- Main plate of a twin-blade mowing deck; underside 155 mm above ground. Positions are x/y: x ahead of the machine's sprocket axis, y from the centreline.
- A steel tower is welded on top, x 612 to 648, y ±65. The deck hangs from it when lifted: 350 N, centred near x 740.
- Blade motors, 81 mm round, slide through at 682/±126. Their 10 mm guard rods slide at 634 and 730/±175.
- M8: guide rods at 724/±45; castors at 870 and 950/±135 and ±195.
- Lead screw bush, 10 mm, at 682/0.
- M5 for the pan below: 574/±150, 690/±234, 825/±234, 975/±135.
- M4: drivers at 749 and 847/±185; electronics box at 804 and 966/0 and ±85. M3 standoffs: 831 and 939/0 and ±79. The box is open below and the plate closes it on a gasket: no windows within x 799 to 971, y ±116, and sealant in the threads.
- Room under the shell: x 556 to 1036, y ±289. Its sides have hand openings from x 653 to 845.
- 4,000 a year.

One flat plate can hold all of these places to each other in a single laser cut, so it is 5 mm S235, with threads tapped and the lead screw's bush hole reamed after the tower is welded on.

The motors get 90 mm holes, 4 mm clear all round, and the guard rods 14 mm ones. Side ears reach out to y ±286 and take in the pan's screws at ±234; ahead of them the plate is 420 mm wide. The rear edge is cut back in the middle to x 600, just behind the tower.

Fourteen windows lie between the holes and save about 1.5 kg. They can be that large because the load is low. Lifted by the tower, the plate bends most across the motor holes, where some 284 mm of steel is left at x 670: 350 × 70/1,180 is about 21 MPa. The 5 mm also gives the M5 screws six turns of thread; the M4 ones reach 4 mm in and get nearly six.

CAD program (FreeCAD, mm):

```python
"""Base plate. X and Y are the brief's; Z = 0 is the plate's underside, 155 above ground."""

import math

import FreeCAD as App
import Part
from FreeCAD import Vector

SIDES = (-1, 1)  # right, left
CLEAR = {3: 3.4, 4: 4.5, 5: 5.5, 6: 6.6, 8: 9}  # clearance holes
DRIVER_HOLES = (-49, 49)
BOX_L = 146
BOX_SCREWS = [(a * (BOX_L / 2 + 8), y) for a in SIDES for y in (-85, 0, 85)]
BOARD_HOLES = [(a * 54, y) for a in SIDES for y in (-79, 0, 79)]
DECK_BOX_X = 885
BASE_T = 5
BASE_WINDOWS = [(654, 734, 192, 222), (745, 790, 24, 140), (882, 938, 145, 185), (662, 836, 244, 272), (762, 834, 170, 200), (802, 852, 124, 152), (594, 622, 118, 160)]  # they lighten the deck
BLADE_X = 682
BLADE_Y = 126
HANGER_X = 48
HANGER_Y = 175
HANGER_D = 10
HANGERS = [(BLADE_X + a * HANGER_X, s * HANGER_Y) for s in SIDES for a in SIDES]
GUIDES = [(724, s * 45) for s in SIDES]
CASTOR_X, CASTOR_Y = 910, 165
CASTOR_BOLTS = [(a * 40, b * 30) for a in SIDES for b in SIDES]
DECK_DRIVER = (798, 185)
PAN_SCREWS = [(x, s * y) for s in SIDES for x, y in ((574, 150), (690, 234), (825, 234), (975, 135))]
GRIP_X = (653, 845)


def outline(points):
    """A face in XY through (x, y, corner radius)."""
    corners = []
    for i, (x, y, radius) in enumerate(points):
        corner = Vector(x, y, 0)
        before = (Vector(*points[i - 1][:2], 0) - corner).normalize()
        after = (Vector(*points[(i + 1) % len(points)][:2], 0) - corner).normalize()
        half_angle = before.getAngle(after) / 2
        setback = radius / math.tan(half_angle)
        middle = (before + after).normalize() * (radius / math.sin(half_angle) - radius)
        corners.append((corner + before * setback, corner + middle, corner + after * setback))
    edges = []
    for i, (start, middle, end) in enumerate(corners):
        edges.append(Part.Arc(start, middle, end).toShape())
        edges.append(Part.LineSegment(end, corners[(i + 1) % len(corners)][0]).toShape())
    return Part.Face(Part.Wire(edges))


def flipped(points, side):
    return [(x, side * y, radius) for x, y, radius in points]


def oblong(x0, x1, y0, y1, radius):
    return [(x0, y0, radius), (x1, y0, radius), (x1, y1, radius), (x0, y1, radius)]


def drilled(points, d):
    """Round holes through the plate, at (x, y)."""
    return [Part.makeCylinder(d / 2, BASE_T, Vector(x, y, 0)) for x, y in points]


def box_holes(x):
    """The tapped holes that an electronics box and its board stand on."""
    return drilled([(x + a, b) for a, b in BOX_SCREWS], 4) + drilled([(x + a, b) for a, b in BOARD_HOLES], 3)


def make_base_plate():
    up = Vector(0, 0, BASE_T)
    half = [(985, 145, 10), (962, 210, 12), (GRIP_X[1] + 16, 210, 8), (GRIP_X[1] + 8, 286, 6), (GRIP_X[0] - 8, 286, 6), (GRIP_X[0] - 16, 205, 15), (562, 165, 10), (562, 135, 10), (600, 100, 20)]
    plate = outline(half + flipped(half, -1)[::-1]).extrude(up)
    cuts = [outline(flipped(oblong(*window, 10), s)).extrude(up) for s in SIDES for window in BASE_WINDOWS]
    cuts += drilled([(BLADE_X, s * BLADE_Y) for s in SIDES], 90)
    cuts += drilled(HANGERS, HANGER_D + 4)
    cuts += drilled([(CASTOR_X + a, s * CASTOR_Y + b) for s in SIDES for a, b in CASTOR_BOLTS] + GUIDES, CLEAR[8])
    cuts += drilled([(BLADE_X, 0)], 10)  # the lead screw's foot bush
    cuts += drilled(PAN_SCREWS, 5)
    cuts += drilled([(DECK_DRIVER[0] + x, s * DECK_DRIVER[1]) for s in SIDES for x in DRIVER_HOLES], 4)
    cuts += box_holes(DECK_BOX_X)
    return plate.cut(cuts)


result = make_base_plate()
Part.show(result)
```
